- Job: turns the push and pull of two upright rods into fore-aft and sideways lean of a small robot's torso.
- Datum: the torso's roll axis, which runs fore and aft; x is sideways, z up.
- Torso yoke: a flat front face 42.5 mm ahead of the pitch axis, 12 mm wide, from z = 5.5 to 10.5, with two M2.5 threads at x = ±3.2, z = 8.
- Rods: 7 mm ball joints centred at x = ±50.5, z = 17.5, and 51.5 mm ahead of the pitch axis. Each ball is 8 mm long over its end faces and is held by an M2.5 screw along the fore-aft direction. A joint swivels only a little over 20°.
- Load: up to about 90 N along each rod, either way, when a motor stalls.
- Motion: 20° each way about both axes.
- Indoors, dry. Two are needed a year.

All four fixing points can lie in one flat piece, so this is a shallow V cut by laser from 5 mm 6061-T6 plate. Only the holes need a drilling jig.

The yoke's face is at 42.5 mm and the ball centres at 51.5 mm. With half a ball's length, 4 mm, that leaves exactly 5 mm for the plate. The balls then stand on its front face with their axes fore and aft, which keeps the swivel small.

The tips are tapped M2.5 for the ball screws. The two middle holes are countersunk from the front.

Each arm is a cantilever. Near its root it is about 6 mm deep: 90 N × 37 mm over 5 × 6² / 6 = 30 mm³ gives about 110 MPa, well under the alloy's yield of some 240 MPa. Toward the tips the arms narrow to 5.4 mm, which leaves 1.45 mm beside each thread. Large radii ease the bends of the V.

The part in build123d (millimetres):

```python
"""Torso lever, drawn about the roll axis. y = 0 is the middle of its thickness, 45 mm ahead of the pitch axis; the front looks toward -y.

The balls stand on its front face, their axes fore and aft, so that a joint swivels 21 degrees at most."""

from build123d import *

M25 = 2.5
M25_CLEAR = 2.9
M25_SINK = 5.6
VEE_T, VEE_TIP, VEE_RISE, VEE_END, VEE_MID, VEE_GAUGE = 5, 50.5, 17.5, 2.7, 8, 6.4
Y = Vector(0, 1, 0)
BELOW = (Align.CENTER, Align.CENTER, Align.MAX)


def front(y):
    """Sketch plane across y, drawn in (x, z); it extrudes toward -y."""
    return Plane.XZ.offset(-y)


def outline(*points, mode=Mode.ADD):
    """A polygon in the current sketch; a third number rounds that corner."""
    corners = [Vector(p[0], p[1]) for p in points]
    face = Face(Wire.make_polygon(corners))
    for p, corner in zip(points, corners):
        if len(p) == 3:
            face = face.fillet_2d(p[2], [face.vertices().sort_by_distance(corner)[0]])
    add(face if face.normal_at().Z > 0 else -face, mode=mode)


def both_sides(*points):
    """The right half of an outline, followed by its mirror image."""
    return [*points, *[(-p[0], *p[1:]) for p in reversed(points) if p[0]]]


def holes(points, out, d, depth, sink=0):
    """Holes from points on a face that looks along `out`, with a 90 degree sink of that diameter."""
    with Locations(*[Plane(origin=p, z_dir=out).location for p in points]):
        Cylinder(d / 2, depth, align=BELOW, mode=Mode.SUBTRACT)
        if sink:
            Cone(d / 2, sink / 2, (sink - d) / 2, align=BELOW, mode=Mode.SUBTRACT)


under, over, end = VEE_RISE - VEE_END, VEE_RISE + VEE_END, VEE_TIP + VEE_END
with BuildPart() as lever:
    with BuildSketch(front(VEE_T / 2)):
        outline(*both_sides((8, VEE_MID - 4, 10), (39, under, 10), (end, under, 2.5), (end, over, 2.5), (38, over, 10), (13, VEE_MID + 4, 20)))
    extrude(amount=VEE_T)
    holes([(i * VEE_GAUGE / 2, -VEE_T / 2, VEE_MID) for i in (-1, 1)], -Y, M25_CLEAR, VEE_T, M25_SINK)
    holes([(i * VEE_TIP, -VEE_T / 2, VEE_RISE) for i in (-1, 1)], -Y, M25, VEE_T)

result = lever.part
```
